In a small toggle clamp this part pushes the arm down when the handle is raised. Datum is the lower pin, with the upper pin 19 mm above it. The lower pin is fast in this part, with a Ø5.58 knurl at one end and a Ø4.5 tenon at the other; the arm turning on it is 6.3 mm wide and reaches 6.6 mm above the pin. The upper pin, Ø5.42, turns in this part inside a handle fork 12.6 mm wide. Compression reaches 3.3 kN.

Shut, it must stop on the arm's top when leaning 7.4° forward from square to the arm. Fully open, a fixed eye of 6 mm radius lies 11.6 mm behind the pin line, 9.5 mm up, in the same layer as this part's sides. There it must come to rest on fixed edges about 7 mm behind the line and 23.5 mm up. Fingertips should be kept off the upper pin. Yearly need: 50,000.

A channel of 3 mm DC01 straddles the arm with two cheeks, 12.3 mm over the outside, and its web gives a stop for nothing extra. The soft sheet takes 1.5 mm inside bends in a progressive die.

The web's outer face is 10.5 mm ahead of the pins, so its lower edge must sit at 6.6 / cos 7.4° + 10.5 × tan 7.4° = 8.0 mm to land on the arm at the right angle.

Straight cheeks of 6 mm half width would hit the fixed eye by 0.4 mm. A waist of 12 mm radius clears it by about 2.3 mm and leaves the cheeks 9.3 mm wide, at about 111 MPa with the load's offset. Behind the upper pin, heels reach 7.2 mm back to form the opening stop.

Above the web, a 5 mm wide tongue curves over the upper pin against fingertips. The lower holes are Ø5.5 and Ø4.5 for knurl and tenon, the upper ones Ø5.5 for running.

The part in build123d (millimetres):

```python
"""Link."""

from math import acos, atan2, cos, degrees, radians, sqrt, tan
from build123d import *

T = 3
SEAM = 0.3  # between the arm's plies, which spring out against the cheeks: the arm's side clearance
ARM_HALF = SEAM / 2 + T
CHEEK_IN = ARM_HALF
CHEEK_OUT = CHEEK_IN + T
A, B = Vector(7.5, 13), Vector(22.5, 28)
AC, CD, BD = 34, 19, 15
PIVOT_D, TENON_D = 5.5, 4.5  # holes for a rivet's shank and, in the far ply, for its tenon
LEAN_SHUT = -4  # clamping, with the pivots' play taken up, -3.4: D is then 0.9 past the line AC
ARM_H = 13.2
LINK_R = 6
WAIST_R = 12
HEEL_X, HEEL_R = 7.2, 2  # the opening stop behind C
WEB_R = 1.5  # inside; rounder than a coined corner
WEB_X, WEB_HALF = LINK_R + WEB_R, CHEEK_IN - WEB_R  # pivots to the inside of the web; half its flat
TONGUE_W, TONGUE_FROM = 5, 22  # necked between the bends
TONGUE_R, TONGUE_ANGLE, TONGUE_END = 7, 65, 3.5  # curves over pivot C and keeps fingertips out of the fork


def linkage(lean):
    """Pivots C and D, the arm's lift and the link's tilt for a lean of the handle."""
    c = A + Vector(0, AC).rotate(Axis.Z, -lean)
    bc = c - B
    lift = 180 - degrees(atan2(bc.Y, bc.X) + acos((BD**2 + bc.length**2 - CD**2) / (2 * BD * bc.length)))
    d = B + Vector(-BD, 0).rotate(Axis.Z, -lift)
    return c, d, lift, degrees(atan2(c.X - d.X, c.Y - d.Y))


LIFT_SHUT, TILT_SHUT = linkage(LEAN_SHUT)[2:]
STOP_TILT = radians(LIFT_SHUT - TILT_SHUT)
STOP_Z = ARM_H / 2 / cos(STOP_TILT) + (WEB_X + T) * tan(STOP_TILT)  # the web's edge, which lands on the arm


def link_cheek():
    """An eye at D, a straight front, a heel behind C, and a waist that passes round the base's upper eye."""
    waist = Vector(sqrt((LINK_R + WAIST_R)**2 - (CD / 2)**2), CD / 2)
    low = waist.normalized() * LINK_R
    high = Vector(HEEL_X, waist.Y + sqrt(WAIST_R**2 - (waist.X - HEEL_X)**2))
    with BuildSketch() as cheek:
        with BuildLine():
            ThreePointArc((-LINK_R, 0), (0, -LINK_R), low)
            RadiusArc(low, high, WAIST_R)
            Polyline(high, (HEEL_X, CD + LINK_R), (0, CD + LINK_R))
            CenterArc((0, CD), LINK_R, 90, 90)
            Line((-LINK_R, CD), (-LINK_R, 0))
        make_face()
        fillet(cheek.vertices().group_by(Axis.X)[-1], HEEL_R)
    return cheek.sketch


with BuildPart() as link:
    with BuildSketch(Plane.XZ.offset(CHEEK_IN)):
        add(link_cheek())
        Circle(TENON_D / 2, mode=Mode.SUBTRACT)
        with Locations((0, CD)):
            Circle(PIVOT_D / 2, mode=Mode.SUBTRACT)
    extrude(amount=T)
    # Bend from cheek to web
    with BuildSketch(Plane.YZ.offset(-LINK_R)), Locations((-CHEEK_OUT, STOP_Z)):
        Rectangle(T, CD - STOP_Z, align=Align.MIN)
    revolve(axis=Axis((-LINK_R, -WEB_HALF, 0), (0, 0, -1)), revolution_arc=90)
    with BuildSketch(Plane.YZ.offset(-WEB_X - T)):
        Polygon((0, STOP_Z), (0, TONGUE_FROM), (-TONGUE_W / 2, TONGUE_FROM), (-WEB_HALF, CD),
                (-WEB_HALF, STOP_Z), align=None)
    extrude(amount=T)
    # Tongue
    with BuildSketch(Plane.XY.offset(TONGUE_FROM)), Locations((-WEB_X, 0)):
        Rectangle(T, TONGUE_W / 2, align=Align.MAX)
    revolve(axis=Axis((TONGUE_R - WEB_X, 0, TONGUE_FROM), (0, 1, 0)), revolution_arc=TONGUE_ANGLE)
    extrude(link.faces().filter_by(GeomType.PLANE).sort_by(Axis.Z)[-1], TONGUE_END)
    mirror(about=Plane.XZ)
    # The near cheek passes the shank of rivet D
    with BuildSketch(Plane.XZ):
        Circle(PIVOT_D / 2)
    extrude(amount=CHEEK_OUT, mode=Mode.SUBTRACT)

result = link.part
```
